This arm carries a 36 g camera and tilts 90° each way from upright. Datum: the tilt axis, with x along it from abreast of the turntable's pan axis.

- Drive side: a 20 mm servo horn with its face at x −26.1, four M3 threads on a 14 circle, one in line with the arm, and a 5.6 screw head in the middle.
- Free side: a flanged ball bearing, 3 x 8 x 4, flange 9.5 x 0.9 outermost. Its inner end rests on a post at x 24.9.
- Top: the camera's bracket sits 49.5 above the axis on a flat at least 20 deep. It takes an M3 through screw at x 0 and M2 screws at x ±7, which enter from above.
- Keep clear: the servo and its cradle reach 41 from the axis between the sides. Fixed screw heads lie 15.4 below the axis.

The servo stalls at 1.47 N m. A push of 10 N may come 110 above the axis from any side. 2,000 a year, indoors.

Support on both sides of the servo calls for a U, and two bends in 1.9 mm 5052-H32 give one. It is laser-cut and bent with a gooseneck punch that clears the first leg. The bearing's seat is then reamed in a jig, because a cut hole wouldn't hold a light press fit. Anodising follows, with the seat plugged: a film of 10 µm would close it by about 0.01 and double the press.

The legs are 56 apart over their outer faces. That sets one inner face on the horn at 26.1, and lets the bearing's flange rest on the outside of the other. The seat is 7.99.

A width of 24 leaves 2 mm round the horn. The legs, 12 either side of the axis, pass 3.4 above the fixed screw heads when the arm is level, and their ends are rounded to that radius. The web's inner face is 47.6 from the axis, 6.6 clear of the cradle. If one leg took the whole 10 N sideways, its weakest section, through a 3.4 hole 16.5 from the axis, would see 10 x 93.5 = 935 N mm, or 75 MPa against a yield near 160.

At stall each horn screw carries 1,470 / 28 = 53 N. The M2 holes in the web are tapped, which saves nuts. The legs also have two 3.4 holes each.

The model, in CadQuery:

```python
"""U-bracket. Lies on its web, legs up; the tilt axis is U_TOP above. The leg at +x takes the pivot bearing."""

from math import cos, radians, sin
import cadquery as cq

SHEET = 1.9  # the stock gauge nearest 2 mm
M2 = 2
M2_HOLE = 2.3
M3_HOLE = 3.4
SEAT_LEAD = 0.3
HORN_PCD = 14
HORN_EYE = 8
U_HALF, U_W, U_TOP, LEG_HOLES, WEB_HOLE_X = 28, 24, 49.5, (16.5, 33), 18.5
PIVOT_SEAT = 7.99  # reamed for a light press
SIDES = (1, -1)


def polar(radius, angle):
    return radius * cos(radians(angle)), radius * sin(radians(angle))


HORN_HOLES = [polar(HORN_PCD / 2, 90 * k) for k in range(4)]

inside = (
    cq.Workplane("XY", origin=(0, 0, SHEET))
    .box(2 * (U_HALF - SHEET), 2 * U_W, U_TOP + U_W, centered=(True, True, False))
    .edges("|Y and <Z")
    .fillet(SHEET)
)

bracket = (
    cq.Workplane("YZ")
    .moveTo(-U_W / 2, 0)
    .lineTo(-U_W / 2, U_TOP)
    .threePointArc((0, U_TOP + U_W / 2), (U_W / 2, U_TOP))
    .lineTo(U_W / 2, 0)
    .close()
    .extrude(U_HALF, both=True)
    .edges("|Y and <Z")
    .fillet(2 * SHEET)
    .cut(inside)
)

web_holes = (
    cq.Workplane("XY")
    .rarray(WEB_HOLE_X, 1, 3, 1)
    .circle(M3_HOLE / 2)
    .pushPoints(HORN_HOLES[::2])
    .circle(M2 / 2)
    .extrude(SHEET)
)
bracket = bracket.cut(web_holes)

for side in SIDES:
    leg_holes = (
        cq.Workplane("YZ", origin=(side * U_HALF, 0, U_TOP))
        .circle((PIVOT_SEAT if side > 0 else HORN_EYE) / 2)
        .pushPoints(HORN_HOLES)
        .circle((M2_HOLE if side > 0 else M3_HOLE) / 2)
        .pushPoints([(0, -h) for h in LEG_HOLES])
        .circle(M3_HOLE / 2)
        .extrude(-side * SHEET)
    )
    bracket = bracket.cut(leg_holes)

result = (
    bracket.faces(">X")
    .edges(cq.selectors.NearestToPointSelector((U_HALF, 0, U_TOP)))
    .chamfer(SEAT_LEAD)
)
```
